This part is the rigid core of a UK 13 A plug, and a soft body is moulded round it at about 20 MPa. Datum: the plug's face, midway between live and neutral, y toward earth.

- Hold live and neutral pins at x ±11.1, y 0: 6.35 x 4 mm to 3 mm deep, then 5.15 x 2.8 mm to a shoulder 9.7 mm deep.
- Hold the earth pin at y 22.2: 4 mm in x, 8 mm in y, shoulder 14.6 mm deep.
- Fill the notches in both edges of each pin, 3 to 4.5 mm from its shoulder toward the face: they leave 4.2 mm across live and neutral, 6.2 mm across earth.
- Clear the gate stub on the +x edge of the live and neutral pins' sleeves: 1 mm wide, 0.6 mm proud, 0.8 to 2.2 mm deep.
- Hold two rivet collars, 4 mm across, 12.7 to 14.6 mm deep, at x ±9, y 11.
- Take a fuse carrier centred at y 11: lid 28.4 x 11.6 x 1.5 mm, just below the face; parts under it 9.4 mm wide, 11 mm deep; end nubs 8 mm deep, 29.1 mm over their tips. A screwdriver must reach under the lid.
- Catch two cap hooks, 5 mm wide, at y 8, x ±19.3 to 21.1, undersides 2.6 mm deep.
- Seat a 7.8 mm cable, axis 10 mm deep, ending at y -8.5.
- Stay inside the 49 x 45 mm body.
- Pins: 100 N pull each; 75 N sideways, 16 mm out on live and neutral, 21 mm out on earth.
- 200,000 a year.

Pin centres must hold through heat and damp, so I mould the base in flame-retardant PBT with 30% glass, round the pins and rivets. A 2 mm flange, 1.7 mm behind the face, spreads out inside the soft body, which grips it on both sides. Only a land round the pins and the chamber shows.

Each pin stands in a tower with walls of 1.5 mm, and the rivets in the chamber's floor. The towers stop 0.2 mm short of the brass shoulders, so that strips riveted there clamp on metal. At 75 N a live or neutral pin presses its seat with about 31 MPa at the mouth when pushed along x, on its narrow edge, and about 19 MPa along y; the PBT bears over 100 MPa.

The fuse chamber is 28.6 x 9.8 mm at its floor, which is 1.5 mm thick. Empty, it can't bear the body's 20 MPa: the floor would see about 430 MPa, and the PBT breaks below 200 MPa. The body's mould must fill the chamber with a steel core, shaped round the fuse clips, that backs the floor and the walls. A ledge 1.6 mm deep stops the lid, and a notch 2.4 mm deep lets a blade 0.8 mm under it. Shallow grooves in the end walls take the nubs. They are 0.2 mm deep and don't strip from a solid core: its ridges would have to pass the stiff flange, and glass-filled PBT shaves or cracks there. The base's mould needs a core whose two ends draw in by 0.3 mm before it leaves. The flange has a slot and a ledge for each hook, and a flat at its crown for the gate, whose stub the body buries.

The part in FreeCAD (millimetres):

```python
"""Plug base."""

import math
import FreeCAD as App
import Part
from FreeCAD import Vector

FINE_DRAFT = 0.5
SHUT_DRAFT = 3
PLAY = 0.1
BARB = 0.5
GATE_STUB = 0.6  # depth of the pocket that takes the stub of a gate, in the piece that is moulded over it
CABLE_D = 7.8
PIN_PITCH, EARTH_Y = 22.2, 22.2
PIN_W, PIN_T, PIN_R = 6.35, 4, 0.8
EARTH_W = 8
SLEEVE_IN, SLEEVE_T, SHANK_R = 3, 0.6, 0.3
PIN_KEY, PIN_KEY_D, EARTH_KEY_D = (3, 1.5), 4.2, 6.2  # a notch in both edges, which the base fills: from the shoulder, length
PLUG_W, PLUG_H, PLUG_FOOT = 49, 20, -12.5
FLANK_R = 37
CROWN_R = 16
CORNER_R = 6
CORD_Z = -PLUG_H / 2
LAND_W, LAND_FOOT, LAND_TOP, LAND_TAB, LAND_H, LAND_R = 32, -4, 18.5, (13.5, 12), 1.7, 2
FLANGE_IN, PLATE_H, BASE_WALL, FLOOR = 1.5, 3.7, 1.5, 1.5
TOWER_H, CHAMBER_H, CHAMBER = 9.5, 14.4, (28.6, 9.8)
CAP_IN = 3
CAP_WALL = 1.2
HOOK_Y = 8
HOOK_W = 5
CATCH_Z = -2.6
SADDLE_W, SADDLE_T, PLUG_JACKET_Y = 10.5, 1.6, -8.5
FUSE_Y = 11
LID, LID_R, NOTCH = (28.4, 11.6, 1.6), 1, (7, 8, 2.4)
EAR_T, NUB_Z, NUB_H, NUB_L = 0.9, -8, 0.35, 0.8
CLIP_X = 9
COLLAR_D = 4
PROUD = 0.2  # of each shoulder over the base, so that no plastic is clamped
CLIP_BASE_Z, COLLAR_L = FLOOR + PROUD - CHAMBER_H, FLOOR + 2 * PROUD
SHANK = (PIN_W - 2 * SLEEVE_T, PIN_T - 2 * SLEEVE_T)
CROWN_Y = CROWN_R + math.sqrt((FLANK_R - CROWN_R) ** 2 - (FLANK_R - PLUG_W / 2) ** 2)
PIN_SEATS = [(-PIN_PITCH / 2, 0), (PIN_PITCH / 2, 0)]  # live, neutral
TOWERS = [*((seat, *SHANK, TOWER_H) for seat in PIN_SEATS), ((0, EARTH_Y), PIN_T, EARTH_W, CHAMBER_H), ((0, FUSE_Y), *CHAMBER, CHAMBER_H)]
BASE_GATE = (0, CROWN_Y - FLANGE_IN - GATE_STUB, 0.6 - PLATE_H)
SLEEVE_GATE = (PIN_W / 2, 0, -SLEEVE_IN / 2)


def rect(w, t, z):
    x, y = w / 2, t / 2
    return Part.makePolygon([Vector(-x, -y, z), Vector(x, -y, z), Vector(x, y, z), Vector(-x, y, z), Vector(-x, -y, z)])


def rounded_rect(w, t, r, z=0):
    x, y = w / 2 - r, t / 2 - r
    centres = [(x, y), (-x, y), (-x, -y), (x, -y)]
    edges = []
    for i, (cx, cy) in enumerate(centres):
        next_x, next_y = centres[(i + 1) % 4]
        angle = math.radians(90 * (i + 1))
        out = Vector(r * math.cos(angle), r * math.sin(angle), z)
        edges.append(Part.makeCircle(r, Vector(cx, cy, z), Vector(0, 0, 1), 90 * i, 90 * (i + 1)))
        edges.append(Part.LineSegment(Vector(cx, cy, 0) + out, Vector(next_x, next_y, 0) + out).toShape())
    return Part.Wire(edges)


def rounded_block(w, t, r, height, origin):
    return Part.Face(rounded_rect(w, t, r)).extrude(Vector(0, 0, height)).translated(Vector(*origin))


def drafted_block(w, t, r, height, origin):
    """A rounded block that widens upward by the fine draft."""
    grow = height * math.tan(math.radians(FINE_DRAFT))
    top = rounded_rect(w + 2 * grow, t + 2 * grow, r + grow, height)
    return Part.makeLoft([rounded_rect(w, t, r), top], True).translated(Vector(*origin))


def pin_root(w, t, r, tower, key_d):
    """The keyed root of a pin, from its shoulder to the plug's face. The base is moulded round it."""
    shoulder = -tower - PROUD
    key_foot = Vector(0, 0, shoulder + PIN_KEY[0])
    key = Part.makeCylinder(EARTH_W, PIN_KEY[1], key_foot).cut(Part.makeCylinder(key_d / 2, PIN_KEY[1], key_foot))
    return rounded_block(w, t, r, -shoulder, (0, 0, shoulder)).cut(key)


def carrier_ears():
    """Two sprung walls that centre the fuse and screen its ends. A nub on each clicks into the chamber."""
    x, lean = LID[0] / 2, (-NUB_Z - LID[2]) * math.tan(math.radians(FINE_DRAFT))
    profile = [(x - EAR_T, -LID[2]), (x - EAR_T + lean, NUB_Z - NUB_L), (x - lean, NUB_Z - NUB_L),
               (x + NUB_H, NUB_Z), (x + lean, NUB_Z + NUB_L / 2), (x, -LID[2])]
    points = [Vector(px, -CHAMBER[1] / 2, pz) for px, pz in profile]
    ear = Part.Face(Part.makePolygon(points + points[:1])).extrude(Vector(0, CHAMBER[1], 0))
    # the room under the carrier's lid
    y = CHAMBER[1] / 2 - 2 * PLAY
    y_low = y - CHAMBER_H * math.tan(math.radians(SHUT_DRAFT))
    profile = [(-y, -LID[2]), (y, -LID[2]), (y_low, -LID[2] - CHAMBER_H), (-y_low, -LID[2] - CHAMBER_H)]
    points = [Vector(-LID[0], py, pz) for py, pz in profile]
    room = Part.Face(Part.makePolygon(points + points[:1])).extrude(Vector(2 * LID[0], 0, 0))
    return ear.fuse(ear.mirror(Vector(0, 0, 0), Vector(1, 0, 0))).common(room)


def plug_outline(inset=0, z=0):
    """Straight along the cable's side, with two flanks that meet in a round crown."""
    x, foot, r, corner = PLUG_W / 2 - inset, PLUG_FOOT + inset, FLANK_R - inset, CORNER_R - inset
    flank_x = FLANK_R - PLUG_W / 2  # each flank's centre is this far beyond the middle
    angle = math.atan2(CROWN_Y - CROWN_R, flank_x)
    mid_x, mid_y = r * math.cos(angle / 2) - flank_x, r * math.sin(angle / 2)
    end_x, end_y = r * math.cos(angle) - flank_x, r * math.sin(angle)
    bulge = corner * (1 - math.sqrt(0.5))
    right, left = Vector(x, 0, z), Vector(-x, 0, z)
    right_end, left_end = Vector(end_x, end_y, z), Vector(-end_x, end_y, z)
    left_low, foot_left = Vector(-x, foot + corner, z), Vector(-x + corner, foot, z)
    foot_right, right_low = Vector(x - corner, foot, z), Vector(x, foot + corner, z)
    curves = [
        Part.Arc(right, Vector(mid_x, mid_y, z), right_end),
        Part.Arc(right_end, Vector(0, CROWN_Y - inset, z), left_end),
        Part.Arc(left_end, Vector(-mid_x, mid_y, z), left),
        Part.LineSegment(left, left_low),
        Part.Arc(left_low, Vector(-x + bulge, foot + bulge, z), foot_left),
        Part.LineSegment(foot_left, foot_right),
        Part.Arc(foot_right, Vector(x - bulge, foot + bulge, z), right_low),
        Part.LineSegment(right_low, right),
    ]
    return Part.Face(Part.Wire([curve.toShape() for curve in curves]))


def hook_band(outer, inner, depth, play=0):
    """A short piece of each flank, between two insets: the place of the cap's hooks."""
    width = HOOK_W + 2 * play
    piece = Part.makeBox(PLUG_W, width, depth, Vector(-PLUG_W / 2, HOOK_Y - width / 2, -depth))
    down = Vector(0, 0, -depth)
    return plug_outline(outer).extrude(down).cut(plug_outline(inner).extrude(down)).common(piece)


def base_outside():
    """The land that shows in the plug's face, the flange that the body buries, the towers, and a saddle for the jacket."""
    base = plug_outline(FLANGE_IN, -PLATE_H).extrude(Vector(0, 0, PLATE_H - LAND_H))
    # a flat for the gate, so that its stub doesn't thin the body's skin
    base = base.cut(Part.makeBox(PLUG_W, PLUG_H, PLATE_H, Vector(-PLUG_W / 2, BASE_GATE[1], -PLATE_H)))
    land = Part.makeBox(LAND_W, LAND_TOP - LAND_FOOT, LAND_H, Vector(-LAND_W / 2, LAND_FOOT, -LAND_H))
    tab = Part.makeBox(*LAND_TAB, LAND_H, Vector(-LAND_TAB[0] / 2, EARTH_Y - LAND_TAB[1] / 2, -LAND_H))
    land = land.fuse(tab).removeSplitter()
    land = land.makeFillet(LAND_R, [edge for edge in land.Edges if edge.BoundBox.ZLength > LAND_H / 2])
    base = base.fuse(land)
    for seat, w, t, height in TOWERS:
        base = base.fuse(
            drafted_block(w + 2 * BASE_WALL, t + 2 * BASE_WALL, BASE_WALL + SHANK_R, height - PLATE_H, (*seat, -height))
        )
    saddle_z = CORD_Z + CABLE_D / 4
    saddle_h = -saddle_z - PLATE_H
    grow = saddle_h * math.tan(math.radians(FINE_DRAFT))
    saddle = Part.makeLoft(
        [rect(SADDLE_W, SADDLE_T, 0), rect(SADDLE_W + 2 * grow, SADDLE_T + 2 * grow, saddle_h)], True
    ).translated(Vector(0, PLUG_JACKET_Y - SADDLE_T / 2 - 3 * PLAY, saddle_z))
    jacket = Part.makeCylinder(CABLE_D / 2, PLUG_JACKET_Y - PLUG_FOOT, Vector(0, PLUG_FOOT, CORD_Z), Vector(0, 1, 0))
    return base.fuse(saddle).removeSplitter().cut(jacket)


def base_rooms():
    """What opens on the plug's face: the fuse chamber, with the carrier's ledge and the pry notch."""
    chamber = drafted_block(*CHAMBER, SHANK_R, CHAMBER_H - FLOOR - LID[2], (0, FUSE_Y, FLOOR - CHAMBER_H))
    ledge = rounded_block(LID[0] + 5 * PLAY, LID[1] + 4 * PLAY, LID_R, LID[2], (0, FUSE_Y, -LID[2]))
    notch = rounded_block(*NOTCH[:2], 3, NOTCH[2], (0, FUSE_Y - LID[1] / 2, -NOTCH[2]))
    return chamber.fuse(ledge).fuse(notch)


def base_inserts():
    """The pins and rivets that the base is moulded round."""
    earth = pin_root(PIN_T, EARTH_W, PIN_R, CHAMBER_H, EARTH_KEY_D)
    gate = Part.makeBox(2 * GATE_STUB, 1, 1.4, Vector(*SLEEVE_GATE) - Vector(GATE_STUB, 0.5, 0.7))
    sleeved = (
        pin_root(*SHANK, SHANK_R, TOWER_H, PIN_KEY_D)
        .fuse(rounded_block(PIN_W, PIN_T, PIN_R, SLEEVE_IN, (0, 0, -SLEEVE_IN)))
        .fuse(gate)
    )
    collars = [
        Part.makeCylinder(COLLAR_D / 2, COLLAR_L, Vector(x, FUSE_Y, CLIP_BASE_Z), Vector(0, 0, -1))
        for x in (-CLIP_X, CLIP_X)
    ]
    return [earth.translated(Vector(0, EARTH_Y, 0)), *(sleeved.translated(Vector(*seat, 0)) for seat in PIN_SEATS), *collars]


base = base_outside().cut(base_rooms())
for metal in base_inserts():
    base = base.cut(metal)
base = base.cut(carrier_ears().translated(Vector(0, FUSE_Y, 0)))  # the grooves of the nubs
for inset, z in (CAP_IN - PLAY, -PLATE_H), (CAP_IN - BARB - 3 * PLAY, CATCH_Z - PLAY):  # a slot and a ledge for each of the cap's hooks
    base = base.cut(hook_band(inset, CAP_IN + CAP_WALL + BARB + PLAY, -z, 3 * PLAY))

result = base.removeSplitter()
Part.show(result)
```
